Design the plate that ties a gripper's jaw to the piston rod below it. Heights are from the gripper's mounting face, depths from the jaw's end face.

The jaw's end is at least 8.9 mm wide and reaches from 36.0 to 51.7 mm. It has M4 threads at 39.5 and 47 mm; the upper one has a 6 mm seat, 1.8 mm deep. The rod's axis is at 20.5 mm. Its 7 mm end has two upright flats 6 mm apart, stands 2.5 mm past the jaw's face and has an M4 thread. The rod must not turn, but must find its own height.

The plate retracts into a pocket 9.4 mm wide, with its floor at 13 mm and 2.5 mm corner radii. Above 44.5 mm it retracts into the neck of the jaw's T-slot, which is 9 mm wide. Nothing may reach more than 10 mm out from the jaw's face. The rod pushes with 393 N and pulls with 353 N, at every stroke, in clean indoor air. 400 a year.

The rod pushes 19 mm below the lower jaw screw, so this is a bending part: 393 × 19 = 7.5 N·m. I mill it from C45 flat bar, 8.8 mm wide and 9.5 mm thick, and nickel plate it. At the lower screw, where hole and head recess weaken it most, the stress is about 245 N/mm², below the yield point of C45. Its endurance at 8 bar is to be tested.

The 10 mm limit leaves no room for screw heads outside, so they sink 4.1 mm. The two jaw screws share one slotted recess, since their heads stand only 7.5 mm apart.

A 5.95 mm pilot, 1.5 mm long, centres the plate in the jaw's upper seat. The rod's flats enter a mortise 6.2 mm wide and 2.5 mm deep, which stops it turning. The mortise is 10.2 mm tall, so the rod can settle in height by 0.15 mm either way, the play of its 7 mm screw head in the 7.3 mm recess. The lower corners have a 2.5 mm radius to follow the pocket, with 0.3 mm free at each side. In the neck of the T-slot above, 0.1 mm is free at each side, so the plate can't be wider.

The model, in CadQuery:

```python
"""End plate. Origin on the gripper's mounting face, under the jaw's end face; the plate lies toward -x."""

import cadquery as cq

EDGE = 0.3
SLOT_Z = 36
POCKET_R = 2.5
CYLINDER_Z = 20.5
TENON_FLATS = 6
TENON_SUNK = 2.5
PLAY = 0.04  # a side, in the T-slot as cut; the anodising leaves 0.025
JAW_H = 15.7
JAW_Z = SLOT_Z + PLAY
JAW_TOP = JAW_Z + JAW_H
PLATE_T, PLATE_W, PLATE_Z, PLATE_SINK, PLATE_SINK_D = 9.5, 8.8, 13.3, 4.1, 7.3
PLATE_SCREW_Z = (39.5, 47)
PLATE_PILOT_D, PLATE_PILOT_L, PLATE_PILOT_LEAD, MORTISE_W, MORTISE_L = 6, 1.5, 0.4, TENON_FLATS + 0.2, 10.2
PLATE_PILOT_R = (PLATE_PILOT_D - 0.05) / 2

plate = (
    cq.Workplane("XY", origin=(-PLATE_T, 0, PLATE_Z))
    .box(PLATE_T, PLATE_W, JAW_TOP - PLATE_Z, centered=(False, True, False))
    .edges("|X and <Z")
    .fillet(POCKET_R)
    .faces(">X")
    .edges("not >Z")
    .chamfer(EDGE)
)

# A pilot centres the plate on the jaw, and a mortise keeps the rod from turning
plate = (
    plate.copyWorkplane(cq.Workplane("YZ"))
    .pushPoints([(0, PLATE_SCREW_Z[1])])
    .circle(PLATE_PILOT_R)
    .extrude(PLATE_PILOT_L)
    .faces(">X")
    .edges()
    .chamfer(PLATE_PILOT_LEAD)
)
plate = (
    plate.copyWorkplane(cq.Workplane("YZ"))
    .pushPoints([(0, CYLINDER_Z)])
    .slot2D(MORTISE_L, MORTISE_W, 90)
    .cutBlind(-TENON_SUNK)
    .edges(
        cq.selectors.BoxSelector(
            (-0.1, -MORTISE_W / 2 - 0.1, CYLINDER_Z - MORTISE_L / 2 - 0.1),
            (0.1, MORTISE_W / 2 + 0.1, CYLINDER_Z + MORTISE_L / 2 + 0.1),
            boundingbox=True,
        )
    )
    .chamfer(EDGE)
)

# Sketched from the outer face, with z along the local x
plate = (
    plate.copyWorkplane(cq.Workplane("ZY", origin=(-PLATE_T, 0, 0)))
    .pushPoints([(sum(PLATE_SCREW_Z) / 2, 0)])
    .slot2D(PLATE_SCREW_Z[1] - PLATE_SCREW_Z[0] + PLATE_SINK_D, PLATE_SINK_D)
    .cutBlind(-PLATE_SINK)
    # rod screw
    .pushPoints([(CYLINDER_Z, 0)])
    .cboreHole(4.5, PLATE_SINK_D, PLATE_SINK)
    # jaw screws
    .pushPoints([(z, 0) for z in PLATE_SCREW_Z])
    .hole(4.3)
)

result = plate
```
